It carries a welding torch's breakaway holder beside a robot's tool flange, and no current may pass into the flange. Take the front of the insulating disc on the flange as zero. The disc is 5 mm thick, with a 25 mm spigot 3 mm high and a hole for a 6 mm dowel 22.5 mm below the axis. Four M6 flange screws on a 40 mm circle pass through insulating bushes, 8 mm thick and 11 long under a 13 mm collar, which must not touch the flange.

The holder faces back to a plane 5 mm behind zero, centred 122 mm above the axis. It has two M6 threads 9 mm above and below its centre and a hole for a 4 mm dowel 9.5 mm to each side; one dowel is pressed into the part, the other into the holder. A switch plug hangs under the part on an M5 stud, 13 mm ahead of zero and 30 below the axis. The flange drives with up to 23 N m. 1,500 a year.

The two mounting faces look opposite ways and lie 122 mm apart, with a step back between them. A cranked A356 casting follows that in one piece and adds little to the wrist's load; from solid, most of the block would be chips.

The hub is 58 mm across. Under the bush collars it is 8 mm thick, so an 11 mm bush reaches 3 mm into the disc and stops 2 mm short of the flange. The screw holes are 8.2 mm, with 14 mm counterbores for the collars.

Above the hub the web is 34 mm wide and about 16 thick at its thinnest. At full torque the holder pushes sideways with 23 / 0.122 = 190 N, which gives about 6 MPa beside the hub. Stiffness is what the section is for.

The holder's pad is milled, with one round dowel hole and one slot, so that the second dowel only sets the angle. Draft runs both ways from the middle plane.

The part in CadQuery (millimetres):

```python
"""Torch bracket. X points ahead and Z up; x = 0 is the flange's face, 5 mm behind the front of the insulating disc."""

import cadquery as cq

DRAFT = 1.2
LEAD_IN = 0.5
CLOCKING_SLOT = (5, 4)  # a round dowel that only clocks a piece stands in a slot
DISC_THICK, DISC_SPIGOT = 5, 25
BUSH_HOLE = 8.2
BRACKET_HUB, BRACKET_HALF = 58, 17
BRACKET_SIDE = [(24, 10), (24, 68, 14), (-2, 96, 14), (-2, 142, 6), (-20, 142, 6), (-20, 88, 26), (8, 56, 14), (8, 10)]
HOLDER = cq.Plane((0, 0, 122), (0, 1, 0), (1, 0, 0))
HOLDER_BOLTS = [(0, -9), (0, 9)]
HOLDER_DOWELS, DOWEL_DEPTH = [(9.5, 0), (-9.5, 0)], 5

HUB_REAR = cq.Plane((DISC_THICK, 0, 0), (0, -1, 0), (-1, 0, 0))
HUB_FRONT = cq.Plane((27, 0, 0), (0, 1, 0), (1, 0, 0))
HOLDER_BACK = cq.Plane((-20, 0, 122), (0, 1, 0), (-1, 0, 0))
BOOT_STUD = cq.Plane((18, 0, -BRACKET_HUB / 2 - 1), (1, 0, 0), (0, 0, -1))


def outline(points):
    """A sketch through corners (u, v) or (u, v, radius)."""
    corners = [p[:2] for p in points]
    sketch = cq.Sketch().polygon(corners + corners[:1])
    for u, v, radius in (p for p in points if len(p) == 3):
        sketch = sketch.reset().vertices(cq.selectors.NearestToPointSelector((u, v, 0))).fillet(radius)
    return sketch.reset()


def slab(sketch, half, edge):
    """A side outline drawn out to both sides of its parting."""
    return (
        cq.Workplane("XZ")
        .placeSketch(sketch)
        .extrude(half, taper=DRAFT)
        .faces("<Y")
        .edges()
        .fillet(edge)
        .mirror("XZ", union=True)
    )


hub = (
    cq.Workplane("XY")
    .placeSketch(outline([(DISC_THICK, 0), (27, 0), (25, BRACKET_HUB / 2, 2), (DISC_THICK, BRACKET_HUB / 2)]))
    .revolve(360, (0, 0, 0), (1, 0, 0))
)
holder_pad = cq.Workplane(HOLDER).rect(27, 32).extrude(-4).edges("|X").fillet(6)
stud_pad = cq.Workplane(BOOT_STUD).circle(6).extrude(-4)

casting = (
    slab(outline(BRACKET_SIDE), BRACKET_HALF, 3)
    .union(hub)
    .union(slab(cq.Sketch().push([(27, 58)]).circle(12).reset(), BRACKET_HALF + 2, 3))
    .union(holder_pad)
    .union(stud_pad)
)

spigot_seat = (
    cq.Workplane("XY")
    .polyline([
        (DISC_THICK, 0),
        (DISC_THICK + 4, 0),
        (DISC_THICK + 4, DISC_SPIGOT / 2),
        (DISC_THICK + LEAD_IN, DISC_SPIGOT / 2),
        (DISC_THICK, DISC_SPIGOT / 2 + LEAD_IN),
    ])
    .close()
    .revolve(360, (0, 0, 0), (1, 0, 0))
)

bracket = (
    casting.cut(spigot_seat)
    # ISO 9409-1-40-4-M6
    .copyWorkplane(cq.Workplane(HUB_FRONT))
    .polarArray(20, 45, 360, 4)
    .cboreHole(BUSH_HOLE, 14, 14, 22)
    # M6 holder screws
    .copyWorkplane(cq.Workplane(HOLDER_BACK))
    .pushPoints(HOLDER_BOLTS)
    .cboreHole(6.6, 11, 4, 20)
    # its dowel, 10 long, ends inside the disc, 2 mm short of the flange
    .copyWorkplane(cq.Workplane(HUB_REAR))
    .pushPoints([(0, -22.5)])
    .cboreHole(5.8, 6, 7, 7.5)
    # M5 boot stud, with its tapping drill
    .copyWorkplane(cq.Workplane(BOOT_STUD))
    .pushPoints([(0, 0)])
    .cboreHole(4.2, 5, 9, 11.4)
    # holder dowels: a reamed hole and a clocking slot
    .copyWorkplane(cq.Workplane(HOLDER))
    .pushPoints(HOLDER_DOWELS[:1])
    .cboreHole(3.8, 4, DOWEL_DEPTH, DOWEL_DEPTH + 0.5)
    .copyWorkplane(cq.Workplane(HOLDER))
    .pushPoints(HOLDER_DOWELS[1:])
    .slot2D(*CLOCKING_SLOT)
    .cutBlind(-DOWEL_DEPTH - 1)
)

result = bracket
```
